- Keeps splashes and dust out of the running gap round a large joint of a coffee robot's arm.
- Fixed side: a flat ring face, from 96 to at least 101 mm in diameter. A reducer flange 95 mm across lies flush inside it; its screw heads reach out to 89.5 mm.
- Moving side: a parallel flat face 3 mm away, 93 to 102 mm in diameter.
- A 1 mm plastic slip ring, cut to this part's outline, is bonded to it and rubs on the moving face. This part fills the rest of the gap and presses the slip ring on.
- Turns at up to 175°/s, both ways. Drag must stay small beside the joint's 58 N m.
- Nothing may stand out beyond the 102 mm barrel.
- Three joints per robot, 300 parts a year.

The slip ring leaves 2 mm of the 3 mm gap, and this part has to push without dragging. A soft closed-cell foam does both and takes up no water. I make it 3 mm thick, so fitting squeezes it by a third, and that squeeze is the only spring the seal needs.

The outside is 101.4 mm, 0.3 mm inside the barrel's edge. The inside is 94.4 mm, so the ring laps 0.3 mm onto the reducer flange and covers the fine gap round it, well clear of the screw heads. Of the ring's 3.5 mm width, about 2.5 mm lies on the fixed face and is bonded.

The foam itself never rubs: it is glued to the fixed face, and the slip ring takes the 0.15 m/s. A plain flat ring can be cut from sheet without a tool, which suits 300 a year.

CAD program (build123d, mm):

```python
"""Large seal."""

from types import SimpleNamespace as Sizes
from build123d import *

CUT = Mode.SUBTRACT
UP = (Align.CENTER, Align.CENTER, Align.MIN)
LARGE = Sizes(name="Large", size=20, d=102, flange=95, flange_t=8, flange_pcd=84, flange_n=12, body=74, depth=25.5, bore=21, shaft=26,
              output=62, output_pcd=46, output_m=4, input=34, input_z=-31.5, input_pcd=27.5, input_m=3, stator=70, stack=10, coil=5, rim=2,
              gap_d=51, rotor_bore=40, radial=(30, 90, 150, 210, 270, 320), ratio=120, gear_nm=64, motor_nm=0.75, rated=58, peak=89, speed=175, grams=(938, 276, 120, 195, 72))
SEAL_T = 3


def level(z):
    return Plane.XY.offset(z)


def rounds(d, spots, plane, height, mode=Mode.ADD):
    """Cylinders that rise from the plane, or sink into it if the height is negative."""
    with Locations(plane.offset(min(height, 0))):
        with Locations(*spots):
            Cylinder(d / 2, abs(height), align=UP, mode=mode)


def disc(d, z0, z1, mode=Mode.ADD):
    rounds(d, [(0, 0)], level(z0), z1 - z0, mode)


j = LARGE
t = SEAL_T

with BuildPart() as ring:
    disc(j.d - 0.6, 0, t)
    disc(j.flange - 0.6, 0, t, CUT)

result = ring.part
```
